Hobbyists will push this four-way arm onto a mini servo's output to work linkages with 0.8 mm wire, at radii from about 5 to 12 mm and with several choices on each arm. The output is a 21-tooth spline, 4.9 mm across the tips and 4.4 across the roots; measured down from its end, the teeth run 3.4 mm and a 9.8 mm boss of the case begins at 2.9 mm. A 2 x 6 mm tapping screw, head 3.4 x 1.2 mm, goes into the spline's end and must find at least 4.5 mm of thread there, the stall torque is 0.216 N m, and one goes in every bag, 200,000 a year.

I mould it in nylon, which takes a bump without cracking and lets the socket press onto the spline. The 7.2 mm hub has a socket 2.6 mm deep, which leaves 0.3 mm over the boss. It tapers, so the horn starts freely and ends slightly tight, and stays on while the screw is started. The screw's head sinks 0.8 mm into the hub, leaving 1.1 mm of nylon under it and 4.9 mm of thread in the output.

Two arms are 14.0 mm long with four holes and two are 11.9 mm with three, so the radii interleave from 5.2 to 12.1 mm. At stall the outermost hole pulls with 0.216 / 0.0121 = 18 N. Across the innermost hole, 6.9 mm further in, the arm is 4.5 mm wide and 1.4 thick: 123 N mm over 4.6 mm³ is 27 MPa, safe for moist nylon. Blends of 2.5 mm widen the arms where they meet.

The model, in CadQuery:

```python
"""Cross horn, drawn upside down: z = 0 is its outer face, where the screw's head sinks in, and the socket opens at the top, toward the case."""

from math import acos, cos, pi, radians, sin, tan
import cadquery as cq

LEAD_IN, CLEAR = 0.2, 0.1
SPLINE_D = 4.9
SPLINE_TEETH = 21
SPLINE_DEEP = 0.25
SPLINE_PLAY, SOCKET_DRAFT = 0.04, 0.75  # a horn starts freely, and its flanks are 0.05 tight on the diameter at the socket's floor
HORN_T, HORN_H, HORN_HUB_D, HORN_SOCKET = 1.4, 4.5, 7.2, 2.6
HORN_HOLE_D, HORN_RECESS_D, HORN_RECESS = 2.2, 4.4, 0.8
LINK_HOLE_D, LINK_PITCH, LINK_END, HORN_DRAFT, ARM_BLEND = 1.0, 2.3, 1.9, 1, 2.5
CROSS_LONG, CROSS_SHORT = (14.0, 5.6, 2.8, 4), (11.9, 5.6, 2.8, 3)  # length, root, tip, holes


def level(z):
    return cq.Workplane("XY", origin=(0, 0, z))


def polar(r, angle):
    return r * cos(angle), r * sin(angle)


def funnel(d, size=LEAD_IN):
    """The lead-in of a hole of diameter d that runs up from z = 0."""
    return cq.Workplane(obj=cq.Solid.makeCone(d / 2 + size, d / 2, size))


def spline(z, play=0.0):
    """The serration that the horns fit."""
    tip, root, pitch = (SPLINE_D + play) / 2, (SPLINE_D + play) / 2 - SPLINE_DEEP, 2 * pi / SPLINE_TEETH
    points = [polar(r, (k + f) * pitch) for k in range(SPLINE_TEETH) for r, f in ((root, -0.4), (tip, -0.1), (tip, 0.1), (root, 0.4))]
    return level(z).polyline(points).close()


def bar(length, root, tip):
    """Two opposite arms, along x."""
    reach = length - tip / 2
    side = acos((root - tip) / 2 / reach)
    (x0, y0), (x1, y1) = polar(root / 2, side), polar(tip / 2, side)
    return (
        cq.Workplane("XY")
        .moveTo(x0, -y0)
        .lineTo(reach + x1, -y1)
        .threePointArc((length, 0), (reach + x1, y1))
        .lineTo(x0, y0)
        .lineTo(-x0, y0)
        .lineTo(-reach - x1, y1)
        .threePointArc((-length, 0), (-reach - x1, -y1))
        .lineTo(-x0, -y0)
        .close()
        .extrude(HORN_T)
    )


arms = [(0, CROSS_SHORT), (90, CROSS_LONG), (180, CROSS_SHORT), (270, CROSS_LONG)]

# The arms, blended where they meet
corner = CROSS_LONG[1] / 2
part = (
    bar(*CROSS_SHORT[:3])
    .union(bar(*CROSS_LONG[:3]).rotate((0, 0, 0), (0, 0, 1), 90))
    .edges("|Z")
    .edges(cq.selectors.BoxSelector((-corner, -corner, -1), (corner, corner, HORN_T + 1)))
    .fillet(ARM_BLEND)
)
link_holes = [
    polar(length - LINK_END - k * LINK_PITCH, radians(angle))
    for angle, (length, root, tip, holes) in arms
    for k in range(holes)
]
part = part.cut(level(0).pushPoints(link_holes).circle(LINK_HOLE_D / 2).extrude(HORN_T))

# The hub
part = part.union(level(HORN_T).circle(HORN_HUB_D / 2).extrude(HORN_H - HORN_T, taper=HORN_DRAFT))
part = part.faces(">Z").edges().fillet(LEAD_IN)

# The socket, narrower at its floor
mouth = spline(HORN_H, SPLINE_PLAY).val()
floor = spline(HORN_H - HORN_SOCKET, SPLINE_PLAY).offset2D(-HORN_SOCKET * tan(radians(SOCKET_DRAFT)), "intersection").val()
part = part.cut(cq.Workplane(obj=cq.Solid.makeLoft([floor, mouth])))
part = part.cut(
    funnel(SPLINE_D - 2 * SPLINE_DEEP - CLEAR, SPLINE_DEEP + LEAD_IN)
    .rotate((0, 0, 0), (1, 0, 0), 180)
    .translate((0, 0, HORN_H))
)

# The screw's hole and the recess for its head
part = part.cut(level(0).circle(HORN_HOLE_D / 2).extrude(HORN_H))
part = part.cut(level(0).circle(HORN_RECESS_D / 2).extrude(HORN_RECESS))

result = part
```
